- Rear half of a small contactor's case: it carries the magnet and mounts the unit.
- Datum: middle of the product's front face; x right, y back, z up, mm.
- Mounting: 35 x 7.5 x 1 rail, face at y 53; or M4 screws at x ±17.5, z ±25, panel at y 57.
- Housing: 45 square, seam y 31, stepped to y 35 across x ±13.7. Snap windows: x ±8.7, y 25.1–27.2, top and bottom.
- Magnet: y 35–45, backs at x ±19.5. Left half fixed, notched 1 deep from x −15.1 at z ±18.5, with a 1.5 rubber cushion behind. Right half moves 3 left, 500,000 times.
- Bobbin: z ±12, back y 51.8.
- Latch: x ±7.2 (wings ±8.8), y 53.15–56.8, slides 2.3 down. Springs at x ±5.2 seat at z −27.8, 13 N together when fully drawn.
- Through the housing: 60 N wire pull, 50 N screwdriver push.
- 55 °C; 300,000 a year.

One part has to grip the rail, take panel screws and hold the magnet in line. I mould it in PA6-GF30 V0: the glass stiffens the hook, the nylon lets snap tongues bend, and the volume pays for slides.

The four tongues are 1 mm thick and bend over 7.9 mm, from the step at y 35 to the catch. A 0.5 mm barb then asks 1.5 x 1 x 0.5 / 7.9² = 1.2% strain. Rooted at the seam they would be 3.9 mm long and see 4.9%.

The rail recess is 35.3 mm high, and the hook reaches 1.45 mm behind the lip. Its slot widens from the middle to both sides, so two slides can withdraw.

A ramp squeezes the cushion by 0.25 mm and pushes the fixed core against two keys, without screws. Two posts stop the returning armature. The flanges are cored from behind, with 3 mm left under the M4 heads.

The part in build123d (millimetres):

```python
"""Base."""

from math import radians, tan
from build123d import *

WIDTH, HEIGHT, DEPTH = 45, 58, 57
WALL, DRAFT, PLAY = 1.2, 0.5, 0.2
HALF = WIDTH / 2
INNER, OUT = HALF - WALL, HALF + 1
PITCH = 8.7
POLES = [PITCH * i for i in (-2, -1, 0, 1)]
SEAM = 31
SNAPS, SNAP_W, SNAP_Y = (-PITCH, PITCH), 3.7, (25.1, 27.2)
SNAP_TONGUE, SNAP_BARB, SNAP_CATCH = 6.5, 0.5, SNAP_Y[1] - 0.1
LAP_X, LAP_END = 13.7, 35  # at top and bottom the seam steps back over the snap tongues
FLANGE_Y, RAIL_Y, RAIL_Z, RAIL_SLOT, HOOK_Z = 50, 53, 35.3 / 2, 1.15, 16.2
FLOOR_Y = RAIL_Y - WALL
FIX_X, FIX_Z, FIX_D, FIX_SLOT, SMALL_HOLE = 35 / 2, 50 / 2, 4.2, 5.2, 2.9
RAMP_X, RAMP_Y, RAMP_Z = 14.4, 33.6, 20.7
LINK_HOLE, LINK_AT, LINK_DEPTH = 2.2, (55.1, 20.5), 4
NOTCH_X, NOTCH_TOP, NOTCH_LOW, LEAD_IN = (HALF - 3, OUT), 19.2, -18.3, 1.7
CORED_X, CORED_Z = (2.5, 13.4), 19.5
BED_Z, POST_Z, KEY_T = (8, 9.2), (3.7, 5.3), 1.5
LATCH_W = 14.4
WING_X = (7, 8.8)
WING_Y = 54.9
PULL_W = 6.8
TOOTH_Z = -27.4
EYE_W = 4.2
LATCH_SEAT = WALL - HEIGHT / 2
MAGNET_Y = 40
STACK = 10
E_BACK = 19.5
YOKE = 6.5
OUTER_LEG = (12.5, 18.5)
KEYWAY_X, KEYWAY_Z = (4.4, 6.3), 17.5
CUSHION, SQUEEZE = (1.5, 8, 6), 0.25
BOBBIN_X, BOBBIN_Z, SHELF_Y = (YOKE - E_BACK, 9.6), 12, (28, 29.2)
CUT = Mode.SUBTRACT


def about(size, middle=0):
    return middle - size / 2, middle + size / 2


def sides(axis, mirror):
    return (1, -1) if axis in mirror else (1,)


def lean(length):
    return length * tan(radians(DRAFT))


def block(x, z, y, at=(0,), mirror="", mode=Mode.ADD, draft=DRAFT, radius=0):
    """A drafted block or pocket over x and z, from its root y[0] to its tip y[1]; repeated at each x of `at` and mirrored in x or z."""
    way = 1 if y[1] > y[0] else -1
    with BuildSketch(Plane((0, y[0], 0), x_dir=(1, 0, 0), z_dir=(0, way, 0))) as root:
        with Locations([(a + i * sum(x) / 2, -way * k * sum(z) / 2) for a in at for i in sides("x", mirror) for k in sides("z", mirror)]):
            Rectangle(x[1] - x[0], z[1] - z[0])
        if radius:
            fillet(root.vertices(), radius)
    extrude(root.sketch, abs(y[1] - y[0]), taper=draft, mode=mode)


def side_profile(points, x, at=(0,), mirror="", mode=Mode.ADD):
    """An outline of corners (y, z) or (y, z, radius), extruded over x; repeated and mirrored like a block."""
    starts = [a + min(i * x[0], i * x[1]) for a in at for i in sides("x", mirror)]
    for k in sides("z", mirror):
        with BuildSketch(*[Plane.YZ.offset(start) for start in starts]) as outline:
            Polygon(*[(p[0], k * p[1]) for p in points], align=None)
            for y, z, radius in (p for p in points if len(p) == 3):
                fillet(outline.vertices().sort_by_distance((y, k * z))[0], radius)
        extrude(outline.sketch, x[1] - x[0], dir=(1, 0, 0), mode=mode)


def top_profile(points, z, mode=Mode.ADD):
    """An outline of (x, y) points, extruded over z."""
    with BuildSketch(Plane.XY.offset(z[0])) as outline:
        Polygon(*points, align=None)
    extrude(outline.sketch, z[1] - z[0], dir=(0, 0, 1), mode=mode)


def facing(y):
    """The plane at depth y, as seen from the front."""
    return Plane.XZ.offset(-y)


def on_flange(z):
    return FLANGE_Y + lean(z - RAMP_Z), z


top = HEIGHT / 2
with BuildPart() as base:
    with BuildSketch(Plane.ZX.offset(SEAM)):
        RectangleRounded(HEIGHT + 2 * lean(FLANGE_Y - SEAM), WIDTH, 1)
    extrude(amount=DEPTH - SEAM, taper=DRAFT)
    upper = [(SEAM, HALF - 0.1), on_flange(HALF - 0.3), (*on_flange(top + 0.1), 0.8), (DEPTH, top + 0.1)]
    side_profile(upper + [(y, -z, *r) for y, z, *r in reversed(upper)], about(2 * OUT), mode=Mode.INTERSECT)
    # Magnet room, and the ramps that clear the heads of the fixing screws
    block(about(2 * INNER), about(2 * INNER - PLAY), (SEAM, FLOOR_Y), mode=CUT, radius=WALL / 2)
    side_profile([(SEAM, INNER), (SEAM, INNER - 0.5), (FLOOR_Y, RAMP_Z - 1.5), (FLOOR_Y, INNER)], (RAMP_X - WALL, INNER), mirror="xz")
    side_profile([(RAMP_Y - 1, HALF), on_flange(RAMP_Z), on_flange(HALF)], (RAMP_X, INNER), mirror="xz", mode=CUT)
    # Ribs that carry the stacks, locate bobbin and housing, and stop the armature
    bed = (FLOOR_Y, MAGNET_Y + STACK / 2 + 1.5 * PLAY)
    block(about(2 * INNER + 1), (BOBBIN_Z + 0.1, BOBBIN_Z + 1.4), bed, mirror="z")
    block((BOBBIN_X[1] - PLAY, INNER + 0.5), BED_Z, bed, mirror="z")
    block((-INNER - 0.5, BOBBIN_X[0]), BED_Z, bed, mirror="z")
    for x in ((E_BACK - 0.05, INNER + 0.5), (-INNER - 0.5, -E_BACK - 0.4)):
        block(x, POST_Z, (FLOOR_Y, SEAM), mirror="z")
    block((INNER - 1.1, INNER - 0.05), about(WALL, sum(POST_Z) / 2), (SEAM, SHELF_Y[1] + 0.1), mirror="xz")
    # A ramp squeezes the cushion, which holds the fixed core against two keys
    pad, ramp_end = SQUEEZE - CUSHION[0] - E_BACK, MAGNET_Y - CUSHION[1] / 2
    top_profile([(-INNER - 0.1, SEAM), (pad - lean(MAGNET_Y - ramp_end), ramp_end), (pad + lean(FLOOR_Y - MAGNET_Y), FLOOR_Y),
                 (-INNER - 0.1, FLOOR_Y)], about(sum(POST_Z)))
    key = KEYWAY_X[0] - E_BACK - lean(FLOOR_Y - MAGNET_Y - STACK / 2)
    block((key, key + KEY_T), (KEYWAY_Z + 0.1, RAMP_Z), (FLOOR_Y, LAP_END), mirror="z")
    top_profile([(key, LAP_END), (key + 0.6, LAP_END), (key, LAP_END + 2)], about(2 * OUTER_LEG[1] + 1), CUT)
    # Snap tongues for the housing, free to bend from the end of its lap
    block(about(2 * LAP_X + PLAY), (OUTER_LEG[1], OUT), (SEAM, LAP_END), mirror="z", mode=CUT)
    block((SNAPS[1] - SNAP_TONGUE / 2 - PLAY, RAMP_X - 0.6), (INNER - 1.3, INNER + 0.3), (FLOOR_Y, LAP_END), mirror="xz")
    block(about(SNAP_TONGUE), (INNER - 1.05, INNER - 0.05), (LAP_END, SNAP_Y[0] + 0.1), SNAPS, "z")
    side_profile([(SNAP_Y[0] + 0.1, INNER - 0.2), (SNAP_CATCH - 0.4, INNER + SNAP_BARB), (SNAP_CATCH, INNER + SNAP_BARB),
                  (SNAP_CATCH, INNER - 0.2)], about(SNAP_W - 0.4), SNAPS, "z")
    # Rail recess with the fixed hook above and a lead-in below
    slot = RAIL_Y + RAIL_SLOT
    side_profile([(RAIL_Y, RAIL_Z), (slot, RAIL_Z), (slot, HOOK_Z + 0.4), (slot + 0.4, HOOK_Z), (DEPTH, HOOK_Z + 0.1),
                  (DEPTH, -RAIL_Z - 1.1), (DEPTH - LEAD_IN, -RAIL_Z), (RAIL_Y, -RAIL_Z)], about(2 * OUT), mode=CUT)
    top_profile([(-OUT, RAIL_Y), (OUT, RAIL_Y), (OUT, slot + 2 * lean(OUT)), (0, slot), (-OUT, slot + 2 * lean(OUT))], (HOOK_Z, RAIL_Z), CUT)
    side_profile([(RAIL_Y, HOOK_Z), (RAIL_Y, NOTCH_TOP, 0.6), (slot + 0.2, NOTCH_TOP, 0.8), (slot + 0.7, HOOK_Z)], NOTCH_X, mirror="x", mode=CUT)
    side_profile([(RAIL_Y, -RAIL_Z), (RAIL_Y, NOTCH_LOW), (slot, NOTCH_LOW), (DEPTH - LEAD_IN, -RAIL_Z)], NOTCH_X, mirror="x", mode=CUT)
    # The flanges are cored from behind
    cored, outer = (DEPTH, RAIL_Y), CORED_X[1] + WALL
    block(CORED_X, (HALF, top - WALL), (DEPTH, FLANGE_Y + WALL), mirror="x", mode=CUT)
    block(CORED_X, (CORED_Z, top - WALL), cored, mirror="x", mode=CUT)
    block(about(2 * CORED_X[1]), (CORED_Z, HALF - PLAY), cored, mode=CUT)
    block((WING_X[1] + 1.5, CORED_X[1]), (WALL - top, -CORED_Z), cored, mirror="x", mode=CUT)
    block((outer, INNER - PLAY), (HALF - PLAY, top - 1), cored, mirror="xz", mode=CUT)
    block((outer, HALF - LINK_DEPTH - 1), (CORED_Z, FIX_Z), cored, mirror="xz", mode=CUT)
    # Fixing holes, and end holes for the pins that link a reversing pair
    with BuildSketch(facing(DEPTH)):
        with Locations((-FIX_X, FIX_Z), (FIX_X, -FIX_Z)):
            Circle(FIX_D / 2)
        with Locations((FIX_X, FIX_Z), (-FIX_X, -FIX_Z)):
            SlotOverall(FIX_SLOT, FIX_D, rotation=90)
        with Locations([(x, FIX_Z) for x in POLES[1:]]):
            Circle(SMALL_HOLE / 2)
    extrude(amount=DEPTH - FLANGE_Y, mode=CUT)
    with Locations([(x, LINK_AT[0], s * LINK_AT[1]) for x in about(WIDTH) for s in (1, -1)]):
        Cylinder(LINK_HOLE / 2, 2 * LINK_DEPTH, rotation=(0, 90, 0), mode=CUT)
    # Guide of the rail latch, and the notch for a screwdriver
    block(about(LATCH_W + 2 * PLAY), (LATCH_SEAT, -HOOK_Z), (DEPTH, RAIL_Y), mode=CUT)
    block(about(PULL_W + 2 * PLAY), (-top - 1, TOOTH_Z), (DEPTH, FLANGE_Y), mode=CUT)
    block(about(EYE_W), (-top, -HALF - 1), (RAIL_Y, FLANGE_Y), mode=CUT)
    with BuildSketch(Plane.XY.offset(-top)):
        with Locations([(s * sum(WING_X) / 2, (RAIL_Y + WING_Y + PLAY / 2) / 2) for s in (1, -1)]):
            Rectangle(WING_X[1] - WING_X[0] + 3 * PLAY, WING_Y - RAIL_Y + 1.5 * PLAY)
    extrude(amount=top - RAIL_Z, taper=DRAFT, mode=CUT)

result = base.part
```
